A quadcopter of 710 g stands on four of these, one below each motor, and 200 are needed a year. Take the motor axis at the arm's underside as datum, x outward. The arm is 4 mm thick and ends in a round of 14 mm radius. Four M3 screws on a 16 mm circle, at 45 degrees to x, come up from below through this part and the arm into the motor. Each runs in an aluminium sleeve, 5 mm outside and 8 mm long, over a 7 mm washer. The ground lies 151 mm down, and the part should touch it about 86 mm out, for a wide stance. A drop of 1 m puts 110 N on it, upward, and landings may be tilted.

A foot 86 mm out from the motor axis makes this a bent cantilever that should give rather than crack, so I choose PA12. At 200 a year it is printed from powder, which needs no mould.

The pad is 8.3 mm thick, 0.3 more than the sleeves: the nylon is squeezed tight, then the washers seat on metal. A lip 5 mm high cups the arm's end.

From the side the leg bows outward. Seen from its end it is 16 mm thick at root and knee, where a tilted landing twists it, 14 mm at 70 mm down, and 7 mm at the foot. Two windows through the root save about 4 g, and flutes below the knee leave a 4 mm web. The toe is 16 mm long.

I estimate 28 MPa in a level drop, against 48 at yield. Tilted 30 degrees on ground that grips, a window's rim may yield; I accept that for the weight.

The model, in CadQuery:

```python
"""Leg."""

import math
import cadquery as cq


def polar(radius, angle):
    return (radius * math.cos(math.radians(angle)), radius * math.sin(math.radians(angle)))


def pair(x, y):
    return [(x, -y), (x, y)]


ARM_ANGLES = (135, 315, 225, 45)  # the four arms' angles, at which each motor's screws stand too
PAD_D = 28
MOTOR_PCD = 16  # motor base standard: 4 x M3 on 16
MOTOR_HOLES = [polar(MOTOR_PCD / 2, a) for a in ARM_ANGLES]
LEG_ROOT_T, LEG_SHIN_T, LEG_T = 16, 14, 7  # thick at the knee, which a tilted landing twists
LEG_TAPER_Z, LEG_SHIN_Z, LEG_DROP = -30, -70, 151
WASHER_D = 7
SLEEVE_L = 8
SLEEVE_HOLE = 5.2
SQUEEZE = 0.3
CLAMPED_T = SLEEVE_L + SQUEEZE
LEG_PAD_T, LEG_PAD_W, LEG_FLARE_X, LEG_LIP = CLAMPED_T, 20, 20, (3.5, 5)  # the lip, thick and high, cups the arm's tip
LEG_OUTER = [(12, 0), (28, -3), (45, -12), (60, -27), (72, -48), (81, -77), (86.5, -111), (88, -148)]
LEG_INNER = [(-4, -LEG_PAD_T), (3, -12.5), (12, -15.5), (27, -20.5), (44, -31.5), (57, -47), (69, -77), (76, -111), (78.5, -148)]
LEG_WINDOWS = [((22.5, -9.5), -17, 14, 8), ((44, -22), -42, 13, 7.5)]  # middle, slope, length and height at the mid-plane
WINDOW_FLARES = [(6, 1), (6, 3.5)]  # longer and higher at the flanks, which leaves each chord a ridge
LEG_FLUTE = [(72, -67), (75, -77), (81.2, -111), (83.2, -143)]  # it starts below the knee
WINDOW_CORNER, FLUTE_W, LEG_WEB = 3, 4, 4
TOE_X, TOE_T = (78, 94), 3

bow = (
    cq.Workplane("XZ")
    .spline(LEG_OUTER)
    .lineTo(*LEG_INNER[-1])
    .spline(LEG_INNER)
    .moveTo(*LEG_INNER[0])
    .lineTo(-PAD_D, -LEG_PAD_T)
    .lineTo(-PAD_D, 0)
    .close()
    .extrude(PAD_D, both=True)
)

# seen from the end it tapers to the foot
flank = [(LEG_ROOT_T / 2, 1), (LEG_ROOT_T / 2, LEG_TAPER_Z), (LEG_SHIN_T / 2, LEG_SHIN_Z), (LEG_T / 2, -LEG_DROP)]
outline = cq.Workplane("YZ").polyline([(-y, z) for y, z in flank] + flank[::-1]).close().extrude(TOE_X[1])

# seen from above it flares to the pad, round the outer screws
shoulder, seat = polar(PAD_D / 2, 65), abs(MOTOR_HOLES[0][0])
pad = (
    cq.Workplane("XY", origin=(0, 0, 1))
    .rect(LEG_PAD_W, LEG_PAD_W)
    .extrude(LEG_TAPER_Z)
    .edges("|Z")
    .fillet(LEG_PAD_W / 2 - seat)
)
flare = (
    cq.Workplane("XY", origin=(0, 0, 1))
    .polyline([
        (-seat, -LEG_PAD_W / 2),
        (shoulder[0], -shoulder[1]),
        *pair(LEG_FLARE_X, LEG_ROOT_T / 2),
        shoulder,
        (-seat, LEG_PAD_W / 2),
    ])
    .close()
    .extrude(LEG_TAPER_Z)
)
outline = outline.union(pad.union(flare))

leg = bow.intersect(outline)

lip = (
    cq.Workplane("XY", origin=(PAD_D / 2, 0, -2))
    .rect(2 * LEG_LIP[0], LEG_ROOT_T)
    .extrude(LEG_LIP[1] + 2)
    .edges("|Z")
    .fillet(1.5)
    .cut(cq.Workplane("XY", origin=(0, 0, -2)).circle(PAD_D / 2 + 0.3).extrude(LEG_LIP[1] + 2))
)
leg = leg.union(lip)

for (middle, slope, length, height), flares in zip(LEG_WINDOWS, WINDOW_FLARES):
    sections = []
    for out in (-PAD_D / 2, 0, PAD_D / 2):
        longer, higher = (flare_by * 2 * abs(out) / LEG_ROOT_T for flare_by in flares)
        section = (
            cq.Sketch()
            .rect(length + longer, height + higher, angle=slope)
            .vertices()
            .fillet(WINDOW_CORNER + higher / 2)
        )
        sections.append(section.moved(cq.Location(cq.Vector(*middle, out))))
    leg = leg.cut(cq.Workplane("XZ").placeSketch(*sections).loft(ruled=True))

for side in (-1, 1):  # a flute in each flank leaves an I section
    flute = (
        cq.Workplane("XZ")
        .workplane(offset=side * LEG_WEB / 2)
        .spline(LEG_FLUTE)
        .offset2D(FLUTE_W / 2)
        .extrude(side * LEG_ROOT_T)
    )
    leg = leg.cut(flute)

toe = (
    cq.Workplane("XY", origin=(sum(TOE_X) / 2, 0, -LEG_DROP))
    .rect(TOE_X[1] - TOE_X[0], LEG_T + 1.5)
    .extrude(TOE_T)
    .edges("|Z")
    .fillet(2)
)
leg = leg.union(toe)

screws = cq.Workplane("XY").pushPoints(MOTOR_HOLES).circle(SLEEVE_HOLE / 2).extrude(-LEG_PAD_T)
washers = (
    cq.Workplane("XY", origin=(0, 0, -LEG_PAD_T))
    .pushPoints(MOTOR_HOLES)
    .circle(WASHER_D / 2 + 0.3)
    .extrude(-12)
)  # room for the washers
leg = leg.cut(screws).cut(washers)

result = leg
```
